The robot's half of a quick-change joint for a suction tool. The tool's half, a T-shaped tongue, slides in by hand. Origin at the middle of the slot on the block's back face; x runs along the slot, y up, z towards the tool.

- Tongue: 80 mm long, head 50.5 wide by 8.5 thick, neck 39 wide, 16 thick in all. It enters from the -x end.
- A 5 mm spring pin, 20 long, at x = 33, y = 10, stops the tongue. It must stand 8 mm into the slot.
- An index plunger, M16 x 1.5, at x = -9, y = -7, locks it from behind. With its spacer, 12 mm of thread is left for the block.
- The swivel's stud, M12 with 18 mm below its 20 mm collar, enters from the back at x = 0, y = 36.
- Load: 550 N along -y, tipping the tongue with 50 N·m.
- It rides on the robot, so it should be light.

Quantity: 300 a year.

Two fits matter here: the tongue must slide by hand, and it must not rattle. The slot is 50.6 by 8.6 mm, 0.1 over the tongue's head, and 40 mm wide at the neck, so only the head guides.

Behind the slot is a 12 mm wall. It takes the plunger's thread, and lets the 20 mm stop pin stand 8 mm into the slot. In front are lips 5.4 mm thick, for 26 mm in all. Tipping loads a lip with about 50 N·m / 45 mm = 1.1 kN. Even at the lip's tip that bends it with only 15 MPa, so aluminium 6061-T6 does.

The block reaches 46.5 mm up, to put solid metal round the swivel's stud, which stands 4.7 mm clear of the slot. Its top corners are cut off to save weight.

It is milled from plate. The slot and all the holes that meet the tongue are cut from the front in one set-up, so stop, lock and slot agree.

The part in CadQuery (millimetres):

```python
"""Coupling block."""

import cadquery as cq

SPRING_PIN_D = 5
COUPLING_L, BLOCK_T, BLOCK_UP, BLOCK_DOWN = 80, 26, 46.5, 33.5
BLOCK_CORNER, BLOCK_CHAMFER = (16.5, 8), 2
WALL_T = 12
HEAD_W = 50.5
HEAD_T = 8.5
NECK_W = 39
SLIDE_PLAY, NECK_PLAY = 0.1, 1
STOP_X = 33
STOP_Y = 10
PLUNGER_AT = (-9, -7)
PLUNGER_D = 16
MOUNT_Y = 36
MOUNT_SCREW = 12
UP = (True, True, False)


def block_outline():
    half, (along, down) = COUPLING_L / 2, BLOCK_CORNER
    return [(-half, -BLOCK_DOWN), (half, -BLOCK_DOWN), (half, BLOCK_UP - down), (half - along, BLOCK_UP), (along - half, BLOCK_UP), (-half, BLOCK_UP - down)]


block = (
    cq.Workplane("XY")
    .polyline(block_outline())
    .close()
    .extrude(BLOCK_T)
    .faces("<Y")
    .edges("|X")
    .chamfer(BLOCK_CHAMFER)
)

slot = cq.Workplane("XY", origin=(0, 0, WALL_T))
block = block.cut(slot.box(COUPLING_L, HEAD_W + SLIDE_PLAY, HEAD_T + SLIDE_PLAY, centered=UP))
block = block.cut(slot.box(COUPLING_L, NECK_W + NECK_PLAY, BLOCK_T, centered=UP))

for x, y, d in ((0, MOUNT_Y, MOUNT_SCREW), (*PLUNGER_AT, PLUNGER_D), (STOP_X, STOP_Y, SPRING_PIN_D)):
    block = block.cut(cq.Workplane("XY").moveTo(x, y).circle(d / 2).extrude(BLOCK_T))

result = block
```
